Two jaws of a grab are kept in step by a link made of two parallel side members. One side member is wanted here.

- It joins two pins of 34.9 mm, 317.2 mm apart. The pins don't turn in it.
- It lies outside a jaw lever whose outer face is 59 mm from the grab's middle plane. Frame legs stand 86 mm from that plane.
- On its lower side the frame's floor comes within 38 mm of the line between the pins.
- When one jaw jams, the link pulls with 91 kN, half of it in each side member.
- Its neighbours are steel weldments; the pin bores of both members must line up.
- It swings through mud and grit. The yearly need is 300.

A pull between two pins needs two eyes and a straight neck, so this is a flat S355 plate of 15 mm, laser cut. The 35 mm bores are finished in line after the two plates are welded together, because welding would pull them out of line.

Each plate takes 46 kN. The neck is 40 mm wide: 46,000 / (40 × 15) = 77 MPa. The eyes have a 34 mm radius, which leaves 33 mm of steel across the bore, both sides together, and 93 MPa. Both are far below the 355 MPa yield, which leaves room for shocks.

Hollows of 40 mm radius lead from eye to neck without a notch. The eye's radius also stays inside the 38 mm to the frame's floor.

The plate starts 60 mm from the middle, 1 mm off the lever, and ends at 75 mm, 11 mm short of the frame's legs. Each bore has a small lead-in, on one face only. It is cut after the in-line boring, on the face where the pin enters, or it doesn't help.

The model, in CadQuery:

```python
"""Link plate, lying flat: the origin is the middle of one pin bore, x runs to the other, and z = 0 is a face of the plate, not the grab's middle plane."""

from math import acos, asin, atan2, cos, degrees, hypot, radians, sin, sqrt
import cadquery as cq


def polar(radius, angle):
    return cq.Vector(radius * cos(radians(angle)), radius * sin(radians(angle)), 0)


HINGE_X, HINGE_Z = 187, 355
EDGE = (243, -354)
EYE_R = 34
LEVER = 100
SWING = degrees(atan2(EDGE[0], -EDGE[1]) + asin(HINGE_X / hypot(*EDGE)))
LEVER_MID = degrees(acos(LEVER / HINGE_X))
UPPER_ARM, LOWER_ARM = polar(LEVER, LEVER_MID - SWING / 2), polar(LEVER, 180 + LEVER_MID + SWING / 2)
UPPER_PIN = cq.Vector(-HINGE_X + UPPER_ARM.x, 0, HINGE_Z + UPPER_ARM.y)
LOWER_PIN = cq.Vector(HINGE_X + LOWER_ARM.x, 0, HINGE_Z + LOWER_ARM.y)
LINK_L = (UPPER_PIN - LOWER_PIN).Length
LINK_T = 15
LINK_HALF = 20
LINK_BLEND = 40
PIN_BORE = 35


def outline(circles):
    """Tangents and arcs, anticlockwise round circles (x, y, radius); radius 0 is a corner, a negative one a hollow."""
    tangents = []
    for (x0, y0, r0), (x1, y1, r1) in zip(circles, circles[1:] + circles[:1]):
        heading = degrees(atan2(y1 - y0, x1 - x0) - asin((r1 - r0) / hypot(x1 - x0, y1 - y0)))
        tangents.append((cq.Vector(x0, y0, 0) + polar(r0, heading - 90), cq.Vector(x1, y1, 0) + polar(r1, heading - 90)))
    first = tangents[0][0]
    wire = cq.Workplane("XY").moveTo(first.x, first.y)
    for (_, end), (onward, _) in zip(tangents, tangents[1:] + tangents[:1]):
        wire = wire.lineTo(end.x, end.y)
        if (onward - end).Length > 1e-6:
            wire = wire.tangentArcPoint((onward.x, onward.y), relative=False)
    return wire.close()


def bore(plate, places, d):
    """A bored hole through a plate, with a lead-in at its upper face."""
    return plate.faces(">Z").workplane(origin=(0, 0, 0)).pushPoints(places).cskHole(d, d + 1, 90)


off = LINK_HALF + LINK_BLEND
run = sqrt((EYE_R + LINK_BLEND + 1) ** 2 - off ** 2)
piece = outline([(0, 0, EYE_R), (run, -off, -LINK_BLEND), (LINK_L - run, -off, -LINK_BLEND),
                 (LINK_L, 0, EYE_R), (LINK_L - run, off, -LINK_BLEND), (run, off, -LINK_BLEND)]).extrude(LINK_T)

result = bore(piece, [(0, 0), (LINK_L, 0)], PIN_BORE)
```
